Each leg of our small walking robot swings on a cage with two micro servos in it. We need the cage's top plate, 1,800 a year. Datum: the vertical swing axis, u outward along the leg, v toward the thigh.

A steel self-clinching M2 standoff with a 3.2 mm barrel sits on the axis. It carries the leg's upper bearing, with 4 N sideways. Three M2 posts, 22.4 mm long, come up at (0, 8.75), (0, -19.25) and (27.1, 0). The lift servo stands upright under the plate. Its case is 22.5 mm long, and its ear, 12.0 mm along u and 1.6 mm along v, rises through the plate at (17.8, 0). This plate and a lower one must hold that servo without screws against its 0.2 N m stall.

The body's top plate is 2.4 mm above, and the thigh swings past at v = 12.5.

The plate has to locate a servo by its ear, so the slot matters most. I cut it 12.1 x 1.7 mm, 0.1 mm over the ear each way, and relieve its four corners with 0.35 mm radius holes so that the ear's square edges can enter. The posts are 0.1 mm shorter than the case, so a 1 mm plate springs down onto it and takes up the height. At stall the ear pushes on the slot's end with 0.2 N m over the 23.4 mm between the two plates: 8.5 N. The corner holes leave 1.0 mm of that end straight, so this is about 8.5 MPa on a 1.0 x 1 mm face, still far below the 40 MPa or so at which the ear's ABS yields.

6061-T6 is soft enough for a steel standoff to clinch into. Its 3.2 mm hole is drilled, because the joint depends on the hole's wall; everything else is laser-cut. Post holes are 2.2 mm.

The edge stops at v = 10.7, which leaves 1.8 mm to the thigh. M2 heads 1.3 mm high fit under the body plate.

The model, in FreeCAD:

```python
"""Upper hip plate."""

import math
import FreeCAD as App
import Part
from FreeCAD import Vector

SHEET = 1.0
M2_CLEAR = 2.2
PILOT = 1.6  # spare hole, left empty
CLINCH_D = 3.2
CASE_L, CASE_W, CASE_NEAR = 22.5, 12.0, 6.0
CASE_MID = CASE_L / 2 - CASE_NEAR
EAR_T = 1.6
EAR_PITCH = 28.0
EAR_NEAR, EAR_FAR = CASE_MID - EAR_PITCH / 2, CASE_MID + EAR_PITCH / 2
SERVO_FIT = 0.1
LIFT_U = 17.8
EAR_SLOT, DOG_BONE_R = (CASE_W + SERVO_FIT, EAR_T + SERVO_FIT), 0.35
CAGE_POSTS = ((0, -EAR_NEAR), (0, -EAR_FAR), (27.1, 0))
HIP_OUTLINE = ((-9, 10.7, 1), (10, 10.7, 10), (29.8, 4.9, 1), (29.8, -4.9, 1), (21, -5.9), -13.5, (10.3, -16), (9, -21.4, 1), (-9, -21.4, 1))


def outline(*nodes):
    """A sheet from corners (x, y) or (x, y, corner radius). A number between two corners is an arc's radius, positive if it turns left."""
    corners = [(k, n) for k, n in enumerate(nodes) if isinstance(n, tuple)]
    edges = []
    for (k, a), (_, b) in zip(corners, corners[1:] + corners[:1]):
        start, end = Vector(a[0], a[1], -SHEET / 2), Vector(b[0], b[1], -SHEET / 2)
        after = nodes[(k + 1) % len(nodes)]
        if isinstance(after, tuple):
            edges.append(Part.LineSegment(start, end).toShape())
        else:
            chord = end - start
            sagitta = abs(after) - math.sqrt(after**2 - (chord.Length / 2) ** 2)
            right = Vector(chord.y, -chord.x, 0).normalize()
            middle = (start + end) * 0.5 + right * math.copysign(sagitta, after)
            edges.append(Part.Arc(start, middle, end).toShape())
    sheet = Part.Face(Part.Wire(edges)).extrude(Vector(0, 0, SHEET))
    for _, corner in corners:
        if len(corner) == 3:
            place = Vector(corner[0], corner[1], 0)
            sheet = sheet.makeFillet(corner[2], [e for e in sheet.Edges if (e.CenterOfMass - place).Length < 0.001])
    return sheet


def holes(diameter, points):
    """Cutters for through holes in the sheet."""
    return [Part.makeCylinder(diameter / 2, 2 * SHEET, Vector(x, y, -SHEET)) for x, y in points]


def hip_blank():
    blank = outline(*HIP_OUTLINE)
    # slot for the lift servo's ear, relieved at its four corners
    length, width = EAR_SLOT
    slot = Part.makeBox(length, width, 2 * SHEET, Vector(LIFT_U - length / 2, -width / 2, -SHEET))
    slot_corners = [(LIFT_U + i * length / 2, j * width / 2) for i in (-1, 1) for j in (-1, 1)]
    blank = blank.cut(slot.multiFuse(holes(2 * DOG_BONE_R, slot_corners)))
    blank = blank.cut(holes(M2_CLEAR, CAGE_POSTS))
    return blank.cut(holes(PILOT, [(-4.8, 8.5)]))


def make_upper_hip_plate():
    plate = hip_blank()
    plate = plate.cut(holes(CLINCH_D, [(0, 0)]))  # for the idle pivot's standoff
    return plate.removeSplitter()


result = make_upper_hip_plate()
Part.show(result)
```
